Background: the base motor of a robot arm stands beside the axis and drives a hollow reducer through one pair of spur gears. The larger gear is wanted, 300 a year.

- Mating pinion: 28 teeth, module 1.25, 20° pressure angle, 14 mm wide, hardened; centre distance 55 mm.
- Reducer's input, on the wheel's axis: 35 mm pilot, 4 mm long; six M4 threads, 5.5 mm deep, on a 45 mm circle.
- A fixed cable sleeve with a 33 mm collar stands in the middle.
- Room below the reducer's face: 84 mm diameter and 15 mm high. The collar takes the lowest 2 mm.
- Up to 8 N m and 2,200 rpm, reversing, in soft grease.
- Screws go in from below.

Centre distance and pinion leave one answer for the teeth: 2 × 55 / 1.25 − 28 = 60. The tips then measure 77.5 mm, which clears the 84 mm room.

Bending is no problem. 8 N m at a pitch radius of 37.5 mm is 213 N, about 34 MPa at the root of a 12 mm wide tooth. Wear against a hard pinion, reversing all day, decides the material: 16MnCr5, hobbed and case-hardened. The wheel is a plain disc without a hub, so the hob runs out freely on both sides.

At 12 mm it stays 3 mm above the room's floor and 1 mm above the sleeve's collar. Screw heads would use up that gap, so they are sunk 4.4 mm. An M4 × 12 screw then reaches 4.4 mm into the reducer. The 35 mm bore centres the wheel on the pilot.

CAD program (build123d, mm):

```python
"""J1 wheel. Origin on the axis, in the lower face, where the screw heads are sunk; the reducer's face is at z = 12."""

import math
from collections import namedtuple
from build123d import *

def polar(r, angle):
    return r * math.cos(math.radians(angle)), r * math.sin(math.radians(angle))


def circle(pcd, count, start=0, step=None):
    """Places on a pitch circle."""
    return [polar(pcd / 2, start + k * (step or 360 / count)) for k in range(count)]


Screws = namedtuple("Screws", "at size length norm", defaults=["ISO4762"])
CLEARANCE = {3: 3.4, 4: 4.5, 5: 5.5, 6: 6.6, 8: 9}
GEAR_MODULE = 1.25
WHEEL_TEETH = 60
BACKLASH = 0.05
WHEEL_W, WHEEL_BORE, WHEEL_HEAD_D, WHEEL_HEAD = 12, 35, 8, 4.4
WHEEL_SCREWS = Screws(circle(45, 6), 4, 12)
ADD = Mode.ADD
CUT = Mode.SUBTRACT
CENTRE = ((0, 0),)
UP = Plane.XY


def moved(plane, x=0, y=0, z=0):
    """The plane with its origin at that point of its own."""
    return Plane(plane.from_local_coords((x, y, z)), x_dir=plane.x_dir, z_dir=plane.z_dir)


def outline(points):
    """A sketch through (x, y) corners; a third number rounds that corner."""
    with BuildSketch() as sketch:
        Polygon(*[p[:2] for p in points], align=None)
        for x, y, r in (p for p in points if len(p) == 3):
            fillet(sketch.vertices().sort_by_distance((x, y, 0))[0], r)
    return sketch.sketch


def prism(shape, z0, z1, plane=UP, mode=ADD, taper=0):
    """Extrudes a sketch, or a list of corners, from one height of the plane to another."""
    sketch = outline(shape) if isinstance(shape, list) else shape
    extrude(plane.offset(z0) * sketch, abs(z1 - z0), dir=plane.z_dir * math.copysign(1, z1 - z0), taper=taper, mode=mode)


def rounds(d, z0, z1, plane=UP, at=CENTRE, mode=ADD):
    """Round bosses, or flat-bottomed holes, between two heights."""
    with Locations(*[moved(plane, x, y, (z0 + z1) / 2) for x, y in at]):
        Cylinder(d / 2, abs(z1 - z0), mode=mode)


def flank(module, teeth, thin, radii):
    """Half the angle of a 20 degree involute tooth at each radius."""
    pitch, involute = module * teeth / 2, lambda a: math.tan(a) - a
    base = pitch * math.cos(math.radians(20))
    return [math.degrees((math.pi * module / 2 - thin) / (2 * pitch) + involute(math.radians(20)) - involute(math.acos(min(base / r, 1)))) for r in radii]


def spur(teeth):
    """A sketch of a spur gear, with a tooth on its x axis."""
    pitch = GEAR_MODULE * teeth / 2
    radii = [pitch + GEAR_MODULE * k for k in (-1.25, -0.8, 0, 0.5, 1)]
    side = list(zip(radii, flank(GEAR_MODULE, teeth, BACKLASH, radii)))
    with BuildSketch() as gear:
        with BuildLine():
            for k in range(teeth):
                middle, step = k * 360 / teeth, 360 / teeth
                up, down = [polar(r, middle - a) for r, a in side], [polar(r, middle + a) for r, a in reversed(side)]
                Spline(up)
                Line(up[-1], down[0])
                Spline(down)
                Line(down[-1], polar(side[0][0], middle + step - side[0][1]))
        make_face()
    return gear.sketch


with BuildPart() as wheel:
    prism(spur(WHEEL_TEETH), 0, WHEEL_W)
    rounds(WHEEL_BORE, 0, WHEEL_W, mode=CUT)
    rounds(CLEARANCE[WHEEL_SCREWS.size], 0, WHEEL_W, at=WHEEL_SCREWS.at, mode=CUT)
    rounds(WHEEL_HEAD_D, 0, WHEEL_HEAD, at=WHEEL_SCREWS.at, mode=CUT)

result = wheel.part
```
